Design the knob with which café staff set the browning on a toaster. It turns a potentiometer through 300°, and the setting must be readable at a glance.

Take the fascia's front face as z = 0, positive toward the user. The shaft is 6 mm in diameter and ends at z = 13.2. Its last 10 mm have a flat 1.5 mm from the axis. The potentiometer's 7 mm threaded bush ends at z = 0.2. A curved scale is sunk into the fascia from 17 mm radius outward and must stay visible. When the shaft's flat faces down, the knob must point to the left, at nine o'clock.

Only finger force acts on it, but hands are greasy and it must not slip on the shaft or pull off. It has to come off for service. The surroundings are warm, and it is wiped daily with a damp cloth. Each toaster has two, so 30,000 a year.

Greasy fingers, warmth and a D shaft lead to PA6-GF30, injection moulded. A skirt of 26.5 mm ends about 4 mm inside the scale and carries a sunk pointer. The grip narrows from 15.5 to 13.5 mm over 17 mm. Its six flutes deepen toward the tip, so they give hold and still leave the mould straight.

The D bore starts about 0.16 mm clear of the shaft and tapers by 0.55° a side. The knob slips on easily and is close to the shaft at its end. An M3 set screw, 7.5 mm from the back, presses on the flat and holds the knob on; its hole is drilled and tapped after moulding. The flat takes the turning force.

The back is cored out around the bore to avoid a thick lump at the skirt. The bore stops 2.5 mm short of the dished front, so the shaft doesn't show. The set screw's end can still be seen in the side of the grip.

The model, in FreeCAD:

```python
"""Browning knob. Its back lies on z = 0 here, 0.5 mm in front of the fascia, so the brief's z is 0.5 more. The flat faces -Y."""

import math

import FreeCAD as App
import Part
from FreeCAD import Vector

SKIRT_D, SKIRT_H, GRIP_D, GRIP_TIP, GRIP_H, FLUTES = 26.5, 3, 15.5, 13.5, 17, 6
SHAFT_D = 6
SHAFT_FLAT = 1.5
SET_SCREW_Z = 7.5

top = SKIRT_H + GRIP_H

knob = Part.makeCone(SKIRT_D / 2, SKIRT_D / 2 - 0.2, SKIRT_H)
skirt_top = max(knob.Faces, key=lambda f: f.CenterOfMass.z)
knob = knob.makeFillet(0.8, skirt_top.Edges)
knob = knob.fuse(
    Part.makeCone(GRIP_D / 2, GRIP_TIP / 2, GRIP_H, Vector(0, 0, SKIRT_H))
)

flute = Part.makeCylinder(5, GRIP_H + 2)
flute.rotate(Vector(0, 0, 0), Vector(0, 1, 0), -9)
flute.translate(Vector(GRIP_D / 2 + 5.05, 0, SKIRT_H + 1))
for i in range(FLUTES):
    knob = knob.cut(
        flute.rotated(Vector(0, 0, 0), Vector(0, 0, 1), i * 360 / FLUTES)
    )

knob = knob.cut(Part.makeCylinder(4.5, 0.5, Vector(0, 0, top - 0.5)))

# pointer
knob = knob.cut(
    Part.makeBox(3, 1, 0.4, Vector(-SKIRT_D / 2 + 2.8 - 1.5, -0.5, SKIRT_H - 0.4))
)

# bore for a 6 mm D shaft
bore_r = SHAFT_D / 2 + 0.2
flat_y = -SHAFT_FLAT - 0.2
bore_h = top - 3
draft = bore_h * math.tan(math.radians(0.55))
bore = Part.makeCone(bore_r, bore_r - draft, bore_h)
flat = Part.Face(
    Part.makePolygon(
        [
            Vector(-SHAFT_D, flat_y, 0),
            Vector(-SHAFT_D, flat_y + draft, bore_h),
            Vector(-SHAFT_D, -SHAFT_D, bore_h),
            Vector(-SHAFT_D, -SHAFT_D, 0),
            Vector(-SHAFT_D, flat_y, 0),
        ]
    )
).extrude(Vector(2 * SHAFT_D, 0, 0))
knob = knob.cut(bore.cut(flat))

knob = knob.cut(Part.makeCone(5.5, 4.5, SKIRT_H + 1.5))  # cored out

# M3 set screw, through the grip's side from -Y onto the flat
knob = knob.cut(
    Part.makeCylinder(1.5, GRIP_D, Vector(0, 0, SET_SCREW_Z), Vector(0, -1, 0))
)

result = knob
Part.show(result)
```
